Two people carry a 73 kg robot, and this part is the grip at its front, where one of them lifts about 360 N with the fingers of one hand; it also takes knocks and holds two M6 eye bolts, with collars 20 mm and rings 36 mm across, for towing at up to 740 N each. It bolts to an upright 8 mm plate with two M6 threads, 154 mm apart on one level. From the midpoint between those threads, a camera bezel 2 mm proud of the plate begins 10 mm above, and latches begin 86.5 mm to either side; it works outdoors, and 60 are made a year.

A grip, two feet and two towing points fit in one piece, so I mill it from a block of 6061-T6, 18 mm high. That puts its top 9 mm above the screws, just under the bezel, and its ends at ±86 stay between the latches.

The bar stands 50 mm off the plate for a gloved hand and is 14 mm deep, on straight legs 14 mm wide and 96 mm apart. Over the 96 mm between the legs, 360 N gives 360 × 96 / 4 = 8.6 N·m, or 13 MPa on the 14 × 18 section with its edges rounded. The lift acts 57 mm out, so each M6 pulls with 360 × 57 / (2 × 9) = 1140 N. Towing asks more: a level 740 N at the middle of a ring, 36 mm above the part's lower edge, pulls its M6 with 740 × 36 / 9 = 2960 N. The plate's threads bear both.

A shorter grip, 26 mm off the plate on feet that close in to 72 mm at the bar, would load the screws less. But a gloved hand wants about 50 mm behind the bar and four fingers about 90 mm along it, so it would be 24 mm too shallow and 18 mm too narrow. The longer one has a price: from the camera's lens, 28 mm above the part's top, the bar hides what lies about 25° to 42° below level.

The screw heads are sunk by 4 mm. The eye bolts screw into the feet from above, 14 mm ahead of the plate, so their collars pass the bezel with 2 mm to spare. Their rings reach 18 mm and can't turn past the plate, so they go in before the part is bolted on, shimmed to stand along the plate. A tow ahead then pulls across the rings, which eye bolts aren't rated for: before any towing, a fitted pair must stand a level pull of 1.5 × 740 = 1110 N each without bending. Radii of 10 mm round the bar's outer corners, for the hand. The bar's four long edges, which the fingers pull against, are rounded by 4 mm, for square ones would cut into them under 360 N. The rounding runs on along the legs and stops 30 mm off the plate, so that the eye bolts' collars keep a flat seat.

The model, in OpenSCAD:

```openscad
// Bumper.
// The front carrying handle. The plate's face is y = 0 and forward is -Y;
// z = 0 is the underside, 9 below the screws.

$fn = 96;
eps = 0.01;

CLEARANCE_M6 = 6.6;
CAP_HEAD_M6 = 10;  // ISO 4762
BUMPER_H = 18;
BUMPER_BOLTS = [-77, 77];
TOW_EYES = [[-60, -14], [60, -14]];

GRIP_R = 4;     // the bar's long edges, for the fingers; it runs on along the legs
OUTER_R = 10;
INNER_R = 8;
FOOT_Y = -22;
SINK = 4;

function arc(centre, r, from, to, steps = 24) =
    [for (i = [0:steps])
        let (a = from + (to - from) * i / steps)
        centre + r * [cos(a), sin(a)]];

// Rounded block around the outside of the handle; its rear end lies within the feet.
module handle_block() {
    hull()
        for (x = [-62 + OUTER_R, 62 - OUTER_R], y = [-64 + OUTER_R, -20], z = [GRIP_R, BUMPER_H - GRIP_R])
            translate([x, y, z])
                rotate_extrude()
                    translate([OUTER_R - GRIP_R, 0])
                        circle(GRIP_R);
}

// Section of the hand opening, flared at the top and the underside.
module opening_section(reach) {
    difference() {
        translate([0, -eps])
            square([reach + GRIP_R, BUMPER_H + 2 * eps]);
        hull()
            for (z = [GRIP_R, BUMPER_H - GRIP_R])
                translate([reach + GRIP_R, z])
                    circle(GRIP_R);
    }
}

module hand_opening() {
    corner_x = 48 - INNER_R;
    corner_y = -50 + INNER_R;

    // between the legs
    rotate([90, 0, 0])
        linear_extrude(-corner_y)
            for (side = [0, 1])
                mirror([side, 0])
                    opening_section(48);

    // along the bar
    translate([corner_x, -30, 0])
        rotate([90, 0, -90])
            linear_extrude(2 * corner_x)
                opening_section(20);

    // round the inner corners
    for (x = [-corner_x, corner_x])
        translate([x, corner_y, 0])
            rotate_extrude()
                opening_section(INNER_R);
}

// The feet keep a flat top, for the eye bolts' collars.
module foot() {
    linear_extrude(BUMPER_H)
        polygon(concat(
            [[48, 0], [48, -30], [62, -30]],
            arc([69, FOOT_Y - 7], 7, 180, 90),
            arc([83, FOOT_Y + 3], 3, -90, 0),
            [[86, 0]]
        ));
}

module counterbored() {
    rotate([90, 0, 0]) {
        translate([0, 0, -eps])
            cylinder(d = CLEARANCE_M6, h = -FOOT_Y + 2 * eps);
        translate([0, 0, -FOOT_Y - SINK])
            cylinder(d = CAP_HEAD_M6 + 1, h = SINK + eps);
    }
}

module bumper() {
    difference() {
        union() {
            difference() {
                handle_block();
                hand_opening();
            }
            for (side = [0, 1])
                mirror([side, 0, 0])
                    foot();
        }

        for (x = BUMPER_BOLTS)
            translate([x, 0, BUMPER_H / 2])
                counterbored();

        for (p = TOW_EYES)
            translate([p[0], p[1], -eps])
                cylinder(d = 6, h = BUMPER_H + 2 * eps);
    }
}

bumper();
```
